The rear end of a washed-down servo motor closes its housing and carries what lies behind the winding; distances run back from the housing's joint face, and angles run anticlockwise from the right, seen from behind. It centres in a 155 mm bore, 8 mm deep, with four M8 bolts on a 184 mm circle, the first 30° above horizontal, and a 4 mm dowel 83 mm below the axis. It carries a 140 mm brake (face at 45, 72 mm pilot, four M5 on 88 mm from 0°, 59 N m), a 72.09 to 72.12 mm steel bearing bush ending at 67 (437 N), two M3 encoder feet at 75 on a 71.5 mm circle from 110°, a cover at 84 (79 mm spigot, four M4 on 95 mm from 45°) and, on top at 24, a 40 × 48 mm lid with M3 screws 30 mm apart, over the brake's plug; sides and underside stay within 180 mm square, 4,000 a year.

So many faces on one body, 4,000 times a year, call for pressure die casting in A380.

- **True running:** spigot, brake seat and bush bore are turned in one chucking, from 0.6 of stock. The bush's seat is 72 H7, which leaves 0.06 to 0.12 of interference.
- **Walls:** the shell is about 7 thick beside the brake and 3.7 where it narrows as a cone towards the rear. The bolt blocks are cored out from the joint face, and each bolt keeps a 13.5 pillar to clamp on, so it doesn't crush a hollow.
- **Sealing:** the spigot has an O-ring groove. Bolts and cored pockets lie outside it.
- **Plug access:** a slide forms the cross-shaped well under the lid, between its four screws.
- **Cooling:** fins 3.2 thick stand on both sides, drafted in the die's direction.

The model, in CadQuery:

```python
"""Rear bracket. Z runs rearward from the joint face, Y is up, and X points to the far side, which is on the right seen from behind."""

import math
import cadquery as cq

COARSE_PITCH = {3: 0.5, 4: 0.7, 5: 0.8, 6: 1.0, 8: 1.25}
CLEARANCE = {3: 3.4, 4: 4.5, 5: 5.5, 8: 9.0}
SPIGOT_PLAY, O_RING_CORD, O_RING_GROOVE = 0.06, 2, 2.8
DIE_STOCK = 0.6  # on the machined faces of die castings
TIE_CIRCLE = 184
TIE_ANGLE = 30
DOWEL_AT, DOWEL_D, DOWEL_L = (0, -83), 4, 10
SPIGOT_L, GROOVE_FROM = 8, 2.5
FRAME_HALF = 89
FRAME_SHOULDER_R = 87
RIB_IN = 31
RIB_OUT = 56
FIN_COUNT = 15
FIN_PITCH = 7.6
FIN_T = 2.2
FIN_HALF = ((FIN_COUNT - 1) * FIN_PITCH + FIN_T) / 2
BRACKET_L, BRACKET_PLATE, BRACKET_BLOCK_L, BRACKET_PROUD = 84, 5, 42, 0.5
BRACKET_R, BRACKET_CONE, BRACKET_FIN_CONE, BRACKET_FIN_T = 80, 115, 123, 3.2  # a cone's radius is its size less z
BLOCK_LOW, BLOCK_HALF, BOSS_FROM, NECK_R, EAR_D = 85, 53, 29, 44.5, 9
BRACKET_ROOM_R, BRACKET_WALL, BEARING_BOSS_R = 73.5, 3.7, 40.3
BRAKE_SEAT, BEARING_FLOOR, ENCODER_FLOOR, ENCODER_SEAT, TAIL_HOLE_D, COLLAR_D = 45, 67, 70.5, 75, 42, 79
BUSH_D = 72
LID_AT = 24
LID_SIZE = (40, 48)
LID_HOLES = 30
LID_PAD = 89.5
LID_WELL = (33, 23)
BLOCK_WALL, BLOCK_FLOOR, POCKET_R, POCKET_FROM, BOLT_PILLAR_D, BOLT_CORE_D = 3.5, 4.5, 79, 18.5, 13.5, 8
DRAFT, CORE_DRAFT, FIN_DRAFT = 1, 1.5, 0.6
COVER_SCREW_CIRCLE, COVER_SCREW_ANGLE = 95, 45
STATOR_D = 155
BRAKE_SCREW_CIRCLE = 88
BRAKE_SCREW_ANGLE = 0
FOOT_CIRCLE = 71.5
FOOT_ANGLE = 110
FOOT_PAD_D = 8


def polar(r, angle):
    return r * math.cos(math.radians(angle)), r * math.sin(math.radians(angle))


def circle_of(d, count, start=0):
    return [polar(d / 2, start + k * 360 / count) for k in range(count)]


def square_of(side, x=0, y=0):
    return [(x + i * side / 2, y + j * side / 2) for i, j in ((1, 1), (-1, 1), (-1, -1), (1, -1))]


def turned(points):
    """A half section of (radius, z) points, revolved about Z."""
    return cq.Workplane("XZ").polyline(points).close().revolve(360, (0, 0, 0), (0, 1, 0))


def rod(points, d, z0, z1, plane="XY"):
    """A cylinder from z0 to z1 at each point."""
    return cq.Workplane(plane).workplane(offset=z0).pushPoints(points).circle(d / 2).extrude(z1 - z0)


def studs(points, r0, r1, z0, z1):
    """A cone from radius r0 at z0 to r1 at z1 at each point."""
    stud = cq.Solid.makeCone(r0, r1, z1 - z0)
    return cq.Workplane("XY", origin=(0, 0, z0)).pushPoints(points).eachpoint(lambda loc: stud.moved(loc))


def tap_drill_depth(d, depth):
    return depth + math.copysign(2 * COARSE_PITCH[d], depth)


def tapped(points, d, face, depth, plane="XY"):
    """A blind metric thread from z = face, with its tap drill two pitches deeper."""
    drill = rod(points, round(d - COARSE_PITCH[d] + 0.01, 1), face, face + tap_drill_depth(d, depth), plane)
    return rod(points, d, face, face + depth, plane).union(drill)


def top_plane(height, z=0):
    """A plane that faces up; its x runs along the axis and its y to the far side."""
    return cq.Plane(origin=(0, height, z), xDir=(0, 0, 1), normal=(0, 1, 0))


def spigot_outline(bore, face, way):
    """A spigot for that bore with its O-ring groove and lead-in, from the joint face outward."""
    r, root = (bore - SPIGOT_PLAY) / 2, bore / 2 - 0.75 * O_RING_CORD
    steps = [(r, 0), (r, GROOVE_FROM), (root, GROOVE_FROM), (root, GROOVE_FROM + O_RING_GROOVE), (r, GROOVE_FROM + O_RING_GROOVE), (r, SPIGOT_L - 0.8), (r - 0.8, SPIGOT_L)]
    return [(radius, face + way * z) for radius, z in steps]


def cross_outline(grow=0):
    """The envelope of the frame: fin banks, ribs and the round shoulders between them."""
    return (
        cq.Sketch()
        .circle(FRAME_SHOULDER_R + grow)
        .rect(2 * (FRAME_HALF + grow), 2 * (FIN_HALF + grow))
        .rect(2 * (RIB_OUT + grow), 2 * (FRAME_HALF + grow))
        .clean()
    )


def bracket_blocks():
    """Top and bottom blocks and the four bolt bosses, which stand like a pinwheel."""
    blocks = (
        cq.Sketch()
        .rect(2 * BLOCK_HALF, 2 * BLOCK_LOW)
        .push([(0, -BLOCK_LOW)])
        .rect(2 * RIB_IN, 30, mode="s")
        .reset()
        .push([((RIB_IN - RIB_OUT) / 2, FRAME_HALF - 15)])
        .rect(RIB_OUT + RIB_IN, 30.5)
        .reset()
        .push([((RIB_OUT + RIB_IN) / 2, 15 - FRAME_HALF)])
        .rect(RIB_OUT - RIB_IN, 30.5)
        .reset()
        .push([(side * (FRAME_HALF - 20), side * (FIN_HALF + BOSS_FROM) / 2) for side in (1, -1)])
        .rect(40.5, FIN_HALF - BOSS_FROM)
        .reset()
        .clean()
        .vertices()
        .fillet(1.5)
        .reset()
    )
    return cq.Workplane("XY", origin=(0, 0, 1)).placeSketch(blocks).extrude(BRACKET_BLOCK_L - 1, taper=DRAFT)


def block_pockets():
    """The blocks are cored out from the joint face, outside the seal; each bolt keeps a pillar to clamp on."""
    pockets = cq.Sketch()
    for x0, x1, y0, y1 in ((-RIB_OUT, -POCKET_FROM + BLOCK_WALL, 50, FRAME_HALF), (RIB_IN - BLOCK_WALL, BLOCK_HALF, 50, BLOCK_LOW), (POCKET_FROM - BLOCK_WALL, RIB_IN, 50, FRAME_HALF),
                           (-BLOCK_HALF, -RIB_IN, -BLOCK_LOW, -50), (RIB_IN, RIB_OUT, -FRAME_HALF, -50), (50, FRAME_HALF, BOSS_FROM, FIN_HALF), (-FRAME_HALF, -50, -FIN_HALF, -BOSS_FROM)):
        pockets = pockets.push([((x0 + x1) / 2, (y0 + y1) / 2)]).rect(x1 - x0 - 2 * BLOCK_WALL, y1 - y0 - 2 * BLOCK_WALL).reset()
    pillars = [cq.Location((0, 0, 0), (0, 0, 1), TIE_ANGLE + k * 90) * cq.Location((TIE_CIRCLE / 2, 0, 0)) for k in range(4)]
    pockets = (
        pockets.circle(POCKET_R, mode="s")
        .push(pillars)
        .circle(BOLT_PILLAR_D / 2, mode="s")
        .reset()
        .push([pillar * cq.Location((BOLT_PILLAR_D / 2, 0, 0)) for pillar in pillars])
        .rect(BOLT_PILLAR_D, 10, mode="s")
        .reset()
        .clean()
        .vertices()
        .fillet(2)
        .reset()
        .push(circle_of(TIE_CIRCLE, 4, TIE_ANGLE))
        .circle(BOLT_CORE_D / 2)
        .reset()
    )
    joint = cq.Workplane("XY", origin=(0, 0, -DIE_STOCK))
    cores = joint.placeSketch(pockets).extrude(BRACKET_BLOCK_L - BLOCK_FLOOR + DIE_STOCK, taper=CORE_DRAFT)
    slot = (
        cq.Workplane("XY", origin=(0, POCKET_R + 3.5, -DIE_STOCK))
        .slot2D(2 * POCKET_FROM - 4, 5.5)
        .extrude(BLOCK_WALL + DIE_STOCK, taper=5)
    )
    return cores.union(slot)


def bracket_fins():
    heights = [(k - (FIN_COUNT - 1) / 2) * (FIN_PITCH - 0.1) for k in range(FIN_COUNT)]
    return (
        cq.Workplane("XY", origin=(0, 0, 1))
        .pushPoints([(side * (FRAME_HALF - 26), y) for side in (1, -1) for y in heights if side * y < BOSS_FROM - 3])
        .rect(50, BRACKET_FIN_T)
        .extrude(68, taper=FIN_DRAFT)
        .intersect(turned([(0, 0), (BRACKET_FIN_CONE, 0), (0, BRACKET_FIN_CONE)]))
    )


def bracket_room():
    """What the core forms: the brake's room, round the bearing boss and four screw bosses."""
    cone = BRACKET_CONE - BRACKET_WALL * math.sqrt(2)
    knee, floor, seat = BRACKET_ROOM_R - 1.2, BEARING_FLOOR - 1.5, BRAKE_SEAT - DIE_STOCK
    bore = BUSH_D / 2 - DIE_STOCK
    room = turned([(0, -SPIGOT_L - 1), (BRACKET_ROOM_R, -SPIGOT_L - 1), (knee, cone - knee), (cone - floor, floor), (BEARING_BOSS_R + 0.6, floor), (BEARING_BOSS_R, seat),
                   (bore, seat), (bore - 0.8, BEARING_FLOOR - DIE_STOCK), (0, BEARING_FLOOR - DIE_STOCK)])
    return room.cut(studs(circle_of(BRAKE_SCREW_CIRCLE, 4, BRAKE_SCREW_ANGLE), 4.5, 5, seat, floor + 1))


FEET = circle_of(FOOT_CIRCLE, 2, FOOT_ANGLE)


def encoder_room():
    """What the cavity forms inside the collar, round two pads for the plate spring's feet."""
    end = BRACKET_L + DIE_STOCK
    room = turned([(0, BEARING_FLOOR - 1), (TAIL_HOLE_D / 2 - 1.1, BEARING_FLOOR - 1), (TAIL_HOLE_D / 2 - DIE_STOCK, ENCODER_FLOOR), (COLLAR_D / 2 - 1.3, ENCODER_FLOOR),
                   (COLLAR_D / 2 - DIE_STOCK, end), (0, end)])
    return room.cut(studs(FEET, FOOT_PAD_D / 2 + 0.4, FOOT_PAD_D / 2, ENCODER_FLOOR, ENCODER_SEAT + DIE_STOCK))


def cross(length, width, corner=2):
    return cq.Sketch().rect(length, width).rect(width, length).clean().vertices().fillet(corner).reset()


def lid_well():
    """What the slide forms: a cross-shaped well between the lid's four screws."""
    return (
        cq.Workplane("XY")
        .placeSketch(cross(*LID_WELL))
        .extrude(20, taper=2.5)
        .rotate((0, 0, 0), (1, 0, 0), 90)
        .translate((0, LID_PAD, LID_AT))
    )


def lid_pad():
    """The pad under the lid, which widens downward by its draft."""
    length, width, depth = LID_SIZE[0] + 4, LID_SIZE[1] + 1, 16
    spread = 2 * depth * math.tan(math.radians(DRAFT))
    return (
        cq.Workplane(top_plane(LID_PAD - depth, LID_AT - 2))
        .rect(length + spread, width + spread)
        .workplane(offset=depth)
        .rect(length, width)
        .loft(ruled=True)
    )


def rear_bracket_casting():
    knee, neck = BRACKET_R - 0.7, NECK_R + 0.3
    spigot, end = STATOR_D / 2 + DIE_STOCK, BRACKET_L + DIE_STOCK
    plate = cross_outline(BRACKET_PROUD + 0.3).vertices().fillet(1.5).reset()
    return (
        cq.Workplane("XY", origin=(0, 0, -DIE_STOCK))
        .placeSketch(plate)
        .extrude(BRACKET_PLATE + DIE_STOCK, taper=2)
        .union(turned([(0, -SPIGOT_L - DIE_STOCK), (spigot, -SPIGOT_L - DIE_STOCK), (spigot + 0.3, -DIE_STOCK), (spigot + 0.3, 1), (BRACKET_R, 1), (knee, BRACKET_CONE - knee),
                       (neck, BRACKET_CONE - neck), (NECK_R, end), (0, end)]))
        .union(bracket_blocks())
        .union(bracket_fins())
        .union(lid_pad())
        .union(studs(circle_of(COVER_SCREW_CIRCLE, 4, COVER_SCREW_ANGLE), EAR_D / 2 + 0.3, EAR_D / 2 - 0.2, end - 24, end))
        .cut(bracket_room())
        .cut(encoder_room())
        .cut(lid_well())
        .cut(block_pockets())
    )


BRACKET_SPIGOT = spigot_outline(STATOR_D, 0, -1)
BUSH_SEAT = [(BUSH_D / 2 + 0.5, BRAKE_SEAT), (BUSH_D / 2, BRAKE_SEAT + 0.8), (BUSH_D / 2, BEARING_FLOOR), (TAIL_HOLE_D / 2, BEARING_FLOOR), (TAIL_HOLE_D / 2, ENCODER_SEAT)]
COLLAR_BORE = [(COLLAR_D / 2 + 0.5, BRACKET_L), (COLLAR_D / 2, BRACKET_L - 0.5), (COLLAR_D / 2, ENCODER_SEAT), (TAIL_HOLE_D / 2, ENCODER_SEAT)]
BRAKE_THREAD, COVER_THREAD, SMALL_THREAD, FOOT_THREAD = 13, 10, 7, 5.5

result = (
    rear_bracket_casting()
    .cut(turned([(120, 0), *BRACKET_SPIGOT, (60, -SPIGOT_L), (60, -12), (120, -12)]))
    .cut(turned([(0, BRAKE_SEAT - 2), (52, BRAKE_SEAT - 2), (52, BRAKE_SEAT), *BUSH_SEAT, *COLLAR_BORE[-2::-1], (60, BRACKET_L), (60, BRACKET_L + 2),
                 (0, BRACKET_L + 2)]))
    .cut(rod(circle_of(TIE_CIRCLE, 4, TIE_ANGLE), CLEARANCE[8], 0, BRACKET_BLOCK_L))
    .cut(rod([DOWEL_AT], DOWEL_D + 0.1, 0, DOWEL_L / 2 + 1))
    .cut(tapped(circle_of(BRAKE_SCREW_CIRCLE, 4, BRAKE_SCREW_ANGLE), 5, BRAKE_SEAT, BRAKE_THREAD))
    .cut(tapped(circle_of(COVER_SCREW_CIRCLE, 4, COVER_SCREW_ANGLE), 4, BRACKET_L, -COVER_THREAD))
    .cut(tapped(FEET, 3, ENCODER_SEAT, -FOOT_THREAD))
    .cut(tapped(square_of(LID_HOLES), 3, 0, -SMALL_THREAD, top_plane(LID_PAD, LID_AT)))
)
```
